This is the sliding rule of a combination square: straightedge and scale in one, 305 mm long, with millimetre marks readable along both edges whichever face is up. We need 60,000 a year.

It slides lengthwise in a slot 2.1 mm wide, with one long edge resting on the slot's floor; that edge is the datum. A hooked lip holds it down. The lip reaches 0.7 mm below the rule's upper face and is 2 mm wide across the rule. Its pulling face acts 11.25 mm from the datum edge, over 4 mm of length, with up to 490 N towards that edge. On release the lip moves up to 0.8 mm away from the datum edge. The rule must slide out at either end and work equally well turned end for end.

It will be used in damp and dust. The shop cannot etch.

Damp and constant rubbing point to half-hard stainless strip. At 2 mm thick it runs in the slot with 0.1 mm of play.

The lip needs a groove whose wall stands 11.25 mm from the edge. At 25.5 mm wide, a central 3 mm groove puts a wall there from either edge, so the rule can be turned end for end. The 2 mm lip then has 1 mm to move on release. The groove is 1 mm deep, which keeps the lip 0.3 mm off its floor and leaves 1 mm of metal beneath. At full pull the wall carries 490 / (0.7 × 4) = 175 MPa, well within this strip. The groove runs out at both ends.

Without etching, the ticks are coined, all four scales in one stroke. They are vees 0.1 mm deep, and 4, 5.5 and 7 mm long for 1, 5 and 10 mm. Without figures, finding 187 mm means counting eighteen identical long marks, so the 10 mm marks of every scale carry the figures 1 to 30. These are 2.5 mm high, in the 11.25 - 7 = 4.25 mm between mark and groove, and are made up of straight vees as deep as the ticks; the same stroke coins them. The groove is milled afterwards, and the edges and ends are ground.

The model, in CadQuery:

```python
"""Rule. The origin is at the zero end, at mid-width and mid-thickness: the long edges, either of which can be the datum, lie at y = -12.75 and 12.75, and the groove faces +Z."""

from math import radians, tan
import cadquery as cq

RULE_L, RULE_W, GROOVE_W = 305, 25.5, 3
RULE_T, GROOVE_DEPTH = 2, 1  # half-hard precision strip, with the same scales on its back
TICK_PITCH, TICK_SHORT, TICK_HALF, TICK_CM = 1, 4, 5.5, 7
TICK_DEPTH, TICK_ANGLE = 0.1, 90
FIGURE_H, FIGURE_W, FIGURE_PITCH = 2.5, 1.5, 2
FIGURE_Y = (RULE_W / 2 - TICK_CM + GROOVE_W / 2) / 2  # midway between the 10 mm marks and the groove
# Strokes of 0 to 9: uprights as (side, foot, head), then the heights of the bars; -1 is left or bottom, and 1 is right or top
FIGURES = [
    ([(-1, -1, 1), (1, -1, 1)], [-1, 1]),
    ([(0, -1, 1)], []),
    ([(-1, -1, 0), (1, 0, 1)], [-1, 0, 1]),
    ([(1, -1, 1)], [-1, 0, 1]),
    ([(-1, 0, 1), (1, -1, 1)], [0]),
    ([(-1, 0, 1), (1, -1, 0)], [-1, 0, 1]),
    ([(-1, -1, 1), (1, -1, 0)], [-1, 0, 1]),
    ([(1, -1, 1)], [1]),
    ([(-1, -1, 1), (1, -1, 1)], [-1, 0, 1]),
    ([(-1, 0, 1), (1, -1, 1)], [-1, 0, 1]),
]
OVERRUN = 1


def figure(digit, half):
    """The strokes of one figure about the origin, each clear of the next; its top is towards -Y, upright for a scale that runs towards -X."""
    vee = [(-half, 0), (0, -TICK_DEPTH), (half, 0)]
    w, h = FIGURE_W / 2 - half, FIGURE_H / 2 - half
    uprights, bars = FIGURES[digit]
    strokes = [
        cq.Workplane("XZ", origin=(-side * w, -head * h - half, 0))
        .polyline(vee)
        .close()
        .extrude(-(head - foot) * h - 2 * half)
        .val()
        for side, foot, head in uprights
    ]
    strokes += [
        cq.Workplane("YZ", origin=(2 * half - w, -bar * h, 0))
        .polyline(vee)
        .close()
        .extrude(2 * w - 4 * half)
        .val()
        for bar in bars
    ]
    return strokes


def graduations():
    """The ticks and figures of both edges on the grooved face; the zero end is at x = 0, and the scale runs towards -X."""
    half = TICK_DEPTH * tan(radians(TICK_ANGLE / 2))
    lengths = {n * TICK_PITCH: TICK_CM if n % 10 == 0 else TICK_HALF if n % 5 == 0 else TICK_SHORT for n in range(1, RULE_L // TICK_PITCH)}
    ticks = []
    for size in (TICK_SHORT, TICK_HALF, TICK_CM):
        tick = (
            cq.Workplane("XZ", origin=(0, -RULE_W / 2 - OVERRUN, RULE_T / 2))
            .polyline([(-half, 0), (0, -TICK_DEPTH), (half, 0)])
            .close()
            .extrude(-size - OVERRUN)
            .val()
        )
        ticks += [tick.translate(cq.Vector(-x, 0, 0)) for x in lengths if lengths[x] == size]
    ticks += [tick.mirror("XZ") for tick in ticks]
    figures = [figure(digit, half) for digit in range(10)]
    for x in lengths:
        if lengths[x] == TICK_CM:
            number = str(x // 10)
            for place, digit in enumerate(number):
                along = x + (place - (len(number) - 1) / 2) * FIGURE_PITCH
                for y in (-FIGURE_Y, FIGURE_Y):
                    ticks += [stroke.translate(cq.Vector(-along, y, RULE_T / 2)) for stroke in figures[int(digit)]]
    return cq.Compound.makeCompound(ticks)


ticks = graduations()
rule = (
    cq.Workplane("YZ")
    .rect(RULE_W, RULE_T)
    .extrude(-RULE_L)
    .cut(
        cq.Workplane("YZ", origin=(0, 0, RULE_T / 2))
        .rect(GROOVE_W, 2 * GROOVE_DEPTH)
        .extrude(-RULE_L)
    )
    .cut(ticks)
    .cut(ticks.rotate(cq.Vector(0, 0, 0), cq.Vector(1, 0, 0), 180))  # turned over, as a mirror would reverse the figures
)

result = rule
```
